A pleated cover over a machine bed ends in a flange 2 mm thick and 440 mm wide, which has to be held flat against a metal plate from inside the cover, where no spanner reaches. Two M5 screws come through plate and flange, 370 mm apart, and stand 5 to 6 mm proud of the flange. Around their line the cover leaves 10 mm below and 10.5 mm above, a width of 437 mm, and 8 mm of depth before the first pleat. The piece is glued to the flange on the bench, before the cover is fitted, and stays there when the screws are out. Oil mist gets in; 240 are needed a year.

With no access from inside, the thread has to be in this piece. I make it a flat steel strip, laser-cut from 6 mm S235, with two M5 threads right through. Six millimetres takes the screw's full reach, which gives six turns at 5 mm and seven at 6 mm, and leaves 2 mm before the first pleat.

It is 410 mm long, so it presses the flange for 20 mm beyond each screw and stays clear of the cover's sides. Its height of 16 mm, centred on the screws, leaves at least 2 mm to the fabric above and to the flange's edge below. Zinc plating keeps damp air from rusting it; the oil mist does it no harm.

The model, in CadQuery:

```python
"""Bed clamp strip."""

import cadquery as cq

SCREW_D = 5
CLAMP_T = 6
BED_CLAMP, BED_CLAMP_Y = (410, 16), (-185, 185)

result = (
    cq.Workplane("YZ")
    .rect(*BED_CLAMP)
    .extrude(CLAMP_T)
    .pushPoints([(y, 0) for y in BED_CLAMP_Y])
    .circle(SCREW_D / 2)
    .cutThruAll()
)
```
